Flour must stay off the gears on the right side frame of a pasta maker, and fingers away from them. Design the cover, 3,000 a year. It carries no load but knocks.

Points are mm behind the frame's front edge/above the table; heights are off the frame's outer face.

- Frame outline: 0/20, 170/20, 170/62, 156/108, 198/168, 198/275, 0/275. Below 68 it sweeps outward, to 9 proud at its foot, but from 6/41 to 164/68 it is hollowed back to the outer face. A notch for the cutter, open to the front, is 82 deep and runs from 103 to 157 high. Two windows go through the frame, one within 34/32 to 136/76, the other within 96/86 to 176/166.
- Screws: M4 from inside the frame at 13/49, 156/49, 12/263, 179/237.
- Gear 120 across at 94/198, its shaft ending at height 30.
- Gear 40 across at 170/198, up to 27. A 28 mm wheel hub runs out from it; the wheel's rim starts at 47.
- A removable cutter's gear, 40 across at 45/140, reaches 21.3 and slides out forwards.
- A frame boss 16 wide at the front, height 228, stands 3 proud.

A closed shell with several depths, at 3,000 a year, is a moulding. I choose red ABS with 2.5 mm walls and 1.5 degrees of draft.

About half of the cover stands only 14 mm off the frame. It rises to 34 mm over the gears, which leaves 1.5 mm beyond the 30 mm shaft end and 13 mm to the wheel's rim. The bulge over the large gear is 130 mm across, about 2 mm clear of the teeth all round.

The wheel's hub passes through a 31 mm hole. The front wall has a mouth from 118 to 161.5 above the table and up to 23 mm deep, through which the cutter's gear slides out with over 1 mm to spare. The mouth, the relief for the frame's boss and the lower edge, cut to the frame's sweep, all run out to the open side, so the mould needs no undercut there.

The cover alone does not keep fingers or flour off the gears. Left open, the mouth lets both in: the cutter's gear turns 25 mm behind the frame's front edge and meets the large gear about 30 mm further in. Even with the cutter in, its side plate leaves the lower front corner of the frame's notch open, 26 mm deep and 40 mm high. With the cutter out, fingers also reach the large gear through the frame's notch. In or out, they reach its teeth from between the frames through the upper window, and flour gets in through both windows. So I ask the frame's designer to cast it without its two windows. I ask the cutter's designer for a side plate that fills the notch's front corner too, and carries a 2.5 mm plate that closes the notch's front and the mouth. This plate stays behind the frame's front edge, where the cutter's keeper turns, leaves no gap over 1.5 mm, as round the wheel's hub, and slides out with the cutter. I also ask for a blank with the same plate, held by the same keeper, to fill the notch and the mouth whenever the machine is cranked without the cutter. The instructions must call for it, since the crank still turns with both out, and the gears are then open to fingers. None of these changes to the frame and the cutter, nor the blank, is drawn yet. They must be settled before the cover is made, for without them the gears stay open to fingers and flour.

The mouth is no higher than the gear needs, so that the plate can slide out. The keeper's knob, 20 mm across, stands in front of the frame, its middle 167 above the table and 6.5 mm inside the outer face. In a mouth as high as the bulge's inside, 102 to 165, the plate would reach 163.5 and catch the knob by 1.3 mm. Here it reaches 160 and passes the knob by 0.6 mm.

Four bosses take brass M4 inserts, 5 mm across and 8 mm long. With the screws coming from inside the frame, no heads show.

The part in CadQuery (millimetres):

```python
"""Right cover."""

from math import sqrt

import cadquery as cq

BOARD_T = 18
BOARD_Z = 1.5
SKIN_T = 0.46
BASE_TOP = BOARD_Z + BOARD_T + SKIN_T
ROLLER_D = 56
GAP = 0.8
REAR, FRONT_Z = (94, 198), 228
FRONT_Y = REAR[0] - sqrt((ROLLER_D + GAP) ** 2 - (FRONT_Z - REAR[1]) ** 2)
FRONT = (FRONT_Y, FRONT_Z)
MAIN_GEAR, PINION = (2, 58, 0, 0.15), (2, 18, 0, 0.15)
MESH = MAIN_GEAR[0] * (MAIN_GEAR[1] + PINION[1]) / 2
DRIVE = (REAR[0] + MESH, REAR[1])
WHEEL_HUB = 28
GAP_BOSS = 16
STOCK = 2
DRAFT = 1.5
FRAME_T = 12
FRAME_TOP = 275
BOSS_T = 15
FOOT_T = 22
FLARE_Z = 68
NOTCH_LOW = 103
FRAME_BACK = [(170, 62, 40), (156, 108, 40), (198, 168, 30), (198, FRAME_TOP, 70)]
FRAME_HEAD = [(0, FRAME_TOP, 14), (0, 198, 10)]
FOOT_L, PAD_TOP, SETBACK = FRAME_BACK[0][0], 174, 5
COVER_SCREWS = [(13, 49), (156, 49), (12, 263), (179, 237)]
COVER_WALL = 2.5
COVER_H = 14
BULGE_H = 34
COVER_LOW = BASE_TOP + 2.5
COVER = [(0, COVER_LOW, 4), (FOOT_L, COVER_LOW, 4), *FRAME_BACK, *FRAME_HEAD, (SETBACK, PAD_TOP - 4, 10), (SETBACK, NOTCH_LOW + 12, 10), (0, NOTCH_LOW - 3, 10)]
COVER_BOSS, INSERT_D, INSERT_L = 9, 5, 8


def outline(corners, inset=0):
    """A closed wire through corners (u, v, radius), drawn in by the inset."""
    face = cq.Face.makeFromWires(cq.Workplane().polyline([corner[:2] for corner in corners]).close().val())
    for u, v, radius in corners:
        if radius:
            corner = cq.Workplane(obj=face).vertices(cq.selectors.NearestToPointSelector((u, v, 0)))
            face = face.fillet2D(radius, corner.vals())
    wire = cq.Workplane().newObject([face.outerWire()]).toPending()
    return wire.offset2D(-inset) if inset else wire


def panel(u0, v0, u1, v1, radius=0, inset=0):
    return outline([(u0, v0, radius), (u1, v0, radius), (u1, v1, radius), (u0, v1, radius)], inset)


def disc(at, d, longer=0):
    """A circle, or a slot that is longer than d along u."""
    centre = cq.Workplane().moveTo(*at)
    return centre.slot2D(d + longer, d) if longer else centre.circle(d / 2)


def drafted(shape, z0, z1, edge=0, draft=DRAFT):
    """The shape drawn from z0 to z1, narrowing by the draft, with its far edge rounded."""
    pad = shape.extrude(abs(z1 - z0), taper=draft)
    if edge:
        pad = pad.faces(">Z").edges().fillet(edge)
    if z1 < z0:
        pad = pad.mirror("XY")
    return pad.translate((0, 0, z0))


def flare():
    """All that lies under a frame's rim, which sweeps out to the foot."""
    foot = FOOT_T - FRAME_T
    return (
        cq.Workplane("YZ")
        .moveTo(300, 0)
        .lineTo(FLARE_Z, 0)
        .tangentArcPoint((BASE_TOP - STOCK, foot), relative=False)
        .lineTo(0, foot)
        .lineTo(0, -10)
        .lineTo(300, -10)
        .close()
        .extrude(250, both=True)
    )


def cover_pods(inset=0):
    """The raised fields of a cover, drawn in by the inset: outline, height and edge radius."""
    return [
        (outline(COVER, inset), COVER_H, 3.2),
        (panel(-0.5, COVER_LOW - 0.5, FOOT_L + 0.5, COVER_LOW + 9, 4, inset), COVER_H + 2.5, 3.2),
        (disc(REAR, 130 - 2 * inset), BULGE_H, 4),
        (disc((DRIVE[0] - 15, DRIVE[1]), 50 - 2 * inset, 30), BULGE_H, 4),
        (disc(FRONT, 54 - 2 * inset), 18.5, 3.2),
        (panel(1, 99, 84, 130, 4, inset), 21.5, 3.2),
        (panel(1.5, 114, 83, 167.5, 4, inset), BULGE_H, 3.2),
    ]


def cover_outside():
    body = cq.Workplane()
    for shape, height, edge in cover_pods():
        pod = drafted(shape, 0, height, edge)
        body = body.union(pod) if body.objects else pod
    return body


def cover():
    mouth = [(118, -1), (161.5, -1), (161, 23), (118.5, 23)]
    shell = cover_outside()
    for shape, height, edge in cover_pods(COVER_WALL):
        shell = shell.cut(drafted(shape, 0, height - COVER_WALL, edge - COVER_WALL))
    # the cutter's gears pass through this mouth, which a plate on the cutter is to close
    shell = shell.cut(cq.Workplane("YZ").workplane(offset=-5).polyline(mouth).close().extrude(15))
    shell = shell.cut(drafted(panel(-5, FRONT_Z - GAP_BOSS / 2 - 0.5, 10, FRONT_Z + GAP_BOSS / 2 + 0.5), 0, BOSS_T - FRAME_T + 0.5))
    shell = shell.cut(flare())
    for at in COVER_SCREWS:
        shell = shell.union(drafted(disc(at, COVER_BOSS + 0.5), COVER_H - COVER_WALL, 0, draft=1))
        shell = shell.cut(disc(at, INSERT_D).extrude(INSERT_L))
        shell = shell.cut(drafted(disc(at, INSERT_D), INSERT_L, COVER_H - COVER_WALL, draft=3))
    return shell.cut(disc(DRIVE, WHEEL_HUB + 3).extrude(2 * BULGE_H, both=True))


result = cover()
```
